A tool plate is kept upright by a pair of parallel links, and this is the lower of the two, in a fast unit built 60 times a year. It swings on two 8 mm hardened pins 138 mm apart, inside slots 13 mm wide and 19 mm high, open above and below, with one sealed needle bearing of 12 mm outside diameter and 12 mm width at each end and a thin thrust ring on each side of it. It carries up to 510 N in push or pull, and a rubber buffer 14.5 mm below the upper link's pin line must land on its top face when the two pin lines are 21 mm apart.

The slots leave room for a link 12 mm wide, with 0.5 mm a side for the thrust rings to bridge. The buffer's landing puts the top face 21 − 14.5 = 6.5 mm above the pin line, so the bar is 13 mm deep.

The eyes are 19 mm across. Each has one bore of 11.98 mm, a press fit for the bearing, and a seat 16 mm wide and 1.5 mm deep on each side for a ring. The bearing is as wide as the link, so its ends stand inside the rings.

Round the seats only 1.5 mm of wall is left. Across the eye that still gives about 72 mm², or 7 MPa at 510 N. Radii of 5.5 mm blend eyes and bar.

I mill it from 7075, with the outline and both bores in one set-up so that the axes stay parallel, and anodise it.

CAD program (build123d, mm):

```python
"""Middle link."""

import math
from build123d import *

LEAD = 0.3  # lead-in at a hole's mouth
LINK_L, LINK_H, EYE_R, NECK_R = 138, 13, 9.5, 5.5
MIDDLE_W = 12
BEARING_D = 12
BEARING_BORE = BEARING_D - 0.02
RING_D = 16
RING_SUNK = 1.5
HEEL_L, HEEL_BELOW, HEEL_TOE, HEEL_ROOT, HEEL_R = 30.5, 9, 5, 10.5, 2  # the heel of another link; this one has none
RISING = 63  # degrees, for that heel only
SIDES = (-1, 1)


def facing(point, way):
    """A place whose z axis points out of a face."""
    return Plane(origin=point, z_dir=way).location


def hole(*steps, lead=LEAD):
    """A stepped hole below z = 0, from (diameter, depth) pairs, with a 45 degree lead-in."""
    outline, level = [(0, 0), (steps[0][0] / 2 + lead, 0)], lead
    for d, deep in steps:
        outline += [(d / 2, -level), (d / 2, -deep)]
        level = deep
    with BuildPart() as cutter:
        with BuildSketch(Plane.XZ):
            Polygon(*dict.fromkeys(outline), (0, -level), align=None)
        revolve(axis=Axis.Z)
    return cutter.part


def bearing_bore(width):
    """One half of a hinge's bore, with the seat for a thrust ring."""
    return hole((RING_D, RING_SUNK), (BEARING_BORE, width / 2))


def heel_outline():
    """Another link's heel, from the side, about its pin; not used here."""
    with BuildSketch() as outline:
        with Locations((0, -HEEL_BELOW)):
            Polygon((0, 0), (HEEL_L, 0), (HEEL_L, HEEL_TOE), (0, HEEL_ROOT), align=None)
        fillet(outline.vertices().group_by(Axis.X)[-1], HEEL_R)
    return outline.sketch


def link_outline(heel=False):
    """A link from the side, from the eye at the origin to the eye at LINK_L."""
    with BuildSketch() as outline:
        Rectangle(LINK_L, LINK_H, align=(Align.MIN, Align.CENTER))
        with Locations((0, 0), (LINK_L, 0)):
            Circle(EYE_R)
        if heel:
            with Locations((LINK_L, 0)):
                add(heel_outline(), rotation=RISING)
        fillet([v for v in outline.vertices() for x in (0, LINK_L) if abs(v.Y) > 0.01 and abs(math.hypot(v.X - x, v.Y) - EYE_R) < 0.01], NECK_R)
    return outline.sketch


with BuildPart() as link:
    with BuildSketch(Plane.XZ):
        add(link_outline())
    extrude(amount=MIDDLE_W / 2, both=True)
    with Locations([facing((x, s * MIDDLE_W / 2, 0), (0, s, 0)) for x in (0, LINK_L) for s in SIDES]):
        add(bearing_bore(MIDDLE_W), mode=Mode.SUBTRACT)

result = link.part
```
